A robot's forearm turns on its own roller bearing, and a reducer behind supplies the torque. The part between them must pass 70 N m, 127 at peak, both ways, yet keep the forearm's tilt and thrust off the reducer. It must also centre the reducer on the bearing before the reducer's case is screwed down.

From the reducer's output face, forward positive:
- Output: ground 85 mm pilot reaching back 4 mm, eight M4 on 77 mm.
- Bearing's inner ring: 55 mm bore, from 9 to 24.
- Forearm's end ring: a flat web ahead of the bearing, with six M6 screws on 42 mm coming from the front. A ground shim, 1 mm nominal, fills the gap between web and coupling, which ends at 27.
- Housing bore round it all: 93 mm.
- A 26 mm cable sleeve runs through the middle.

200 a year.

Stiff in twist and soft in tilt means a thin disc. I turn the whole coupling from 42CrMo4: a rim on the reducer, a hub in the bearing, and between them a diaphragm 1.2 mm thick.

A 3 mm skirt is pressed on the 85 mm pilot with 0.02 mm of interference. The hub is 54.98 mm across, so it has 0.02 mm of play in the bearing. Skirt and hub are ground in one chucking; that is what centres the reducer.

A 5 mm groove behind the hub bares the diaphragm and leaves a 35 mm neck over the 30 mm bore. Its root is a full round, to spare the thin metal a notch. At peak torque the diaphragm's inner edge, at 20 mm radius, sees 127 000 / (2π × 20² × 1.2) = 42 MPa, and the neck about 33.

The shim is ground to the measured gap, so the disc lies flat and puts no thrust on the reducer. The 91 mm rim clears the housing by 1 mm.

The part in FreeCAD (millimetres):

```python
"""J4 coupling. +z is forward, and the reducer's output face is at z = -12. Skirt and hub are ground in one chucking, and so centre the reducer on the bearing before its case is screwed down; the diaphragm keeps tilt and thrust off it."""

import FreeCAD as App
import Part
from FreeCAD import Vector
from math import cos, radians, sin

UP, DOWN = Vector(0, 0, 1), Vector(0, 0, -1)
LEAD_IN = 0.5
TIGHT = 0.02  # interference of the skirt on the reducer's pilot
PITCH = {2: 0.4, 2.5: 0.45, 3: 0.5, 4: 0.7, 5: 0.8, 6: 1, 8: 1.25, 10: 1.5, 12: 1.75}
CORE = {2: 1.6, 2.5: 2.05, 3: 2.5, 4: 3.3, 5: 4.2, 6: 5, 8: 6.8, 10: 8.5, 12: 10.2}
CLEAR = {2: 2.4, 2.5: 2.9, 3: 3.4, 4: 4.5, 5: 5.5, 6: 6.6, 8: 9, 10: 11, 12: 13.5}


def ring(r, count):
    angles = [radians(360 * k / count) for k in range(count)]
    return [(r * cos(a), r * sin(a)) for a in angles]


def on_z(z, points):
    return [Vector(x, y, z) for x, y in points]


J4_BEARING = (55, 120, 15)
J4_SINK = 3
J4_LAND = J4_BEARING[2] - J4_SINK
J4_OUTPUT_Z = -12
J4_OUTPUT_SCREWS = ring(38.5, 8)
J4_HUB_SCREWS = ring(21, 6)
COUPLING_D, COUPLING_RIM, COUPLING_RECESS, DIAPHRAGM, COUPLING_NECK, COUPLING_BORE, COUPLING_TOP = 91, 4, 68, 1.2, 35, 30, J4_LAND + 3
J4_PILOT_D = 85
COUPLING_SKIRT = 3
HUB_PLAY = 0.02
RECESS_CORNER = 1.2
NECK_WIDTH = -J4_SINK - J4_OUTPUT_Z - COUPLING_RIM  # of the groove over the diaphragm; its root is a full round


def outline(*points):
    """A face through points: (x, z), or [(x, z) on an arc, (x, z) at its end]."""
    ends = [p[1] if isinstance(p, list) else p for p in points]
    edges = []
    for start, point, end in zip(ends[-1:] + ends, points, ends):
        a, b = Vector(start[0], 0, start[1]), Vector(end[0], 0, end[1])
        if isinstance(point, list):
            middle = Vector(point[0][0], 0, point[0][1])
            edges.append(Part.Arc(a, middle, b).toShape())
        else:
            edges.append(Part.LineSegment(a, b).toShape())
    return Part.Face(Part.Wire(edges))


def turned(*profile):
    """A solid of revolution from points (radius, height)."""
    return outline(*profile).revolve(Vector(0, 0, 0), UP, 360)


def drill(part, at, d, depth, tapped=False):
    """Cuts a hole pattern. A blind tapped hole is drilled two pitches deeper than its thread."""
    rise = 0.5
    for p in at:
        part = part.cut(Part.makeCylinder(d / 2, depth + rise, p + UP * rise, DOWN))
        if tapped:
            part = part.cut(Part.makeCylinder(CORE[d] / 2, depth + 2 * PITCH[d], p, DOWN))
    return part


hub, rim, hole = (J4_BEARING[0] - HUB_PLAY) / 2, COUPLING_D / 2, COUPLING_BORE / 2
edge, face = J4_OUTPUT_Z - COUPLING_SKIRT, J4_OUTPUT_Z + COUPLING_RIM
pilot, recess = (J4_PILOT_D - TIGHT) / 2, COUPLING_RECESS / 2
root = (COUPLING_NECK + NECK_WIDTH) / 2
under = face - DIAPHRAGM
inset = RECESS_CORNER * (1 - cos(radians(45)))

part = turned(
    (hole, under),
    (recess - RECESS_CORNER, under),
    [(recess - inset, under - inset), (recess, under - RECESS_CORNER)],
    (recess, J4_OUTPUT_Z),
    (pilot, J4_OUTPUT_Z),
    (pilot, edge + LEAD_IN),
    (pilot + LEAD_IN, edge),
    (rim, edge),
    (rim, face),
    (root, face),
    [(COUPLING_NECK / 2, face + NECK_WIDTH / 2), (root, -J4_SINK)],
    (hub, -J4_SINK),
    (hub, COUPLING_TOP - LEAD_IN),
    (hub - LEAD_IN, COUPLING_TOP),
    (hole, COUPLING_TOP))

# hub screws
part = drill(part, on_z(COUPLING_TOP, J4_HUB_SCREWS), 6, 12, tapped=True)
# rim screws
part = drill(part, on_z(face, J4_OUTPUT_SCREWS), CLEAR[4], COUPLING_RIM)

result = part
Part.show(result)
```
